Four folding arms of a six-rotor camera craft turn on M4 bolts that pass down through its body. I need the piece that sits on the top plate under the bolt heads. Take the craft's centre as datum. The bolts stand at (±19.25, ±33.3) mm and have 7 mm heads. The plate is 2 mm phenolic laminate with 6 mm holes there, and each bolt holds at least 960 N of spring force.

Four M2.5 lock nuts, 5 mm across flats, already stand on the plate at (±35.5, ±16.5). Hands must reach six plugs through the middle, each 10.2 x 5.2 mm. Two lie at (0, ±21.5), long side along x, and four at (±22.5, ±9), long side along y. Battery shelves begin 56 mm to either side. Outdoor use, 600 a year.

A 7 mm head over a 6 mm hole would bear on 10 mm² of laminate, about 94 MPa from the springs alone. So the ring's job is to spread that load. I mill it from 6061 plate, 3.5 mm thick, with 4.2 mm bolt holes, and anodise it.

One ring does the work of four loose washers and stiffens the edge of the plate's opening. Its own opening is 57 x 51 mm with cut corners, which clears all six plugs. Outside it measures 83 x 81 mm, well short of the shelves.

Holes of 6.2 mm let it drop over the tightened lock nuts, which are 5.8 mm across their corners. The top edges have a 0.4 mm chamfer. There are also four spare 4.5 mm holes, two 21 x 5 mm slots, and a recess 1 mm deep at front and rear. At 600 a year, milling needs no tooling of its own.

CAD program (CadQuery, mm):

```python
"""Centre ring."""

from math import cos, radians, sin
import cadquery as cq

PIVOT_R = 38.5
CLEAR = {2.5: 2.7, 3: 3.2, 4: 4.2}  # close clearance holes
CORNER_R = 1.2  # of routed outlines
RING_OUTLINE = [(41.5, 18), (23, 40.5), (14.5, 40.5), (10.5, 36)]
RING_OPENING = [(28.5, 12), (16, 25.5)]
RING_RECESS = [(29, 5), (42, 16)]  # half, along y
RING_T, RING_RECESS_DEPTH, RING_CHAMFER = 3.5, 1, 0.4
RING_SPARE, RING_SPARE_D, RING_NUT_D = (28.5, 24.5), 4.5, 6.2
RING_SLOT = (21, 5)
INNER_SADDLES_X = (35.5, 72)
SADDLE_PITCH = 33


def turned(x, y, angle):
    a = radians(angle)
    return x * cos(a) - y * sin(a), x * sin(a) + y * cos(a)


def both_sides(half):
    """An outline from its half above the x axis, anticlockwise."""
    return [(x, -y) for x, y in half] + half[::-1]


def four_quarters(quarter):
    """An outline from its first quarter, anticlockwise."""
    quarter = [p for p in quarter if p[1]]
    upper = quarter + [(-x, y) for x, y in quarter[::-1]]
    return upper + [(x, -y) for x, y in upper[::-1]]


def four(x, y):
    return [(x, y), (-x, y), (-x, -y), (x, -y)]


def rounded(points, radius=CORNER_R):
    return cq.Sketch().polygon(points + points[:1]).vertices().fillet(radius).reset()


ARMS = [("right", 0, 1, 93), ("left", 180, -1, 87), ("rear right", 60, -1, -27), ("rear left", 120, 1, 27),
        ("front left", 240, 1, -29), ("front right", 300, -1, 28)]
FOLDING = [(name, angle, 1 if angle % 180 < 90 else -1) for name, angle, _, _ in ARMS[2:]]  # the ring makes no use of the third value
PIVOTS = [turned(PIVOT_R, 0, angle) for _, angle, _ in FOLDING]
INNER_SCREWS = [p for x in INNER_SADDLES_X for p in four(x, SADDLE_PITCH / 2)]

opening = cq.Workplane("XY").placeSketch(rounded(four_quarters(RING_OPENING), 2.5)).extrude(RING_T)
ring = (
    cq.Workplane("XY")
    .placeSketch(rounded(four_quarters(RING_OUTLINE), 2.5))
    .extrude(RING_T)
    .cut(opening)
    .faces(">Z")
    .edges()
    .chamfer(RING_CHAMFER)
)

recess = (
    cq.Workplane("XY", origin=(0, 0, RING_T))
    .placeSketch(rounded(both_sides(RING_RECESS), 2.2))
    .extrude(-RING_RECESS_DEPTH)
)
for angle in (90, 270):
    ring = ring.cut(recess.rotate((0, 0, 0), (0, 0, 1), angle))

slots = (
    cq.Workplane("XY")
    .pushPoints([(INNER_SADDLES_X[0], 0), (-INNER_SADDLES_X[0], 0)])
    .slot2D(*RING_SLOT, angle=90)
    .extrude(RING_T)
)
ring = ring.cut(slots)

for d, places in ((CLEAR[4], PIVOTS), (RING_SPARE_D, four(*RING_SPARE)), (RING_NUT_D, INNER_SCREWS[:4])):
    ring = ring.cut(cq.Workplane("XY").pushPoints(places).circle(d / 2).extrude(RING_T))

result = ring
```
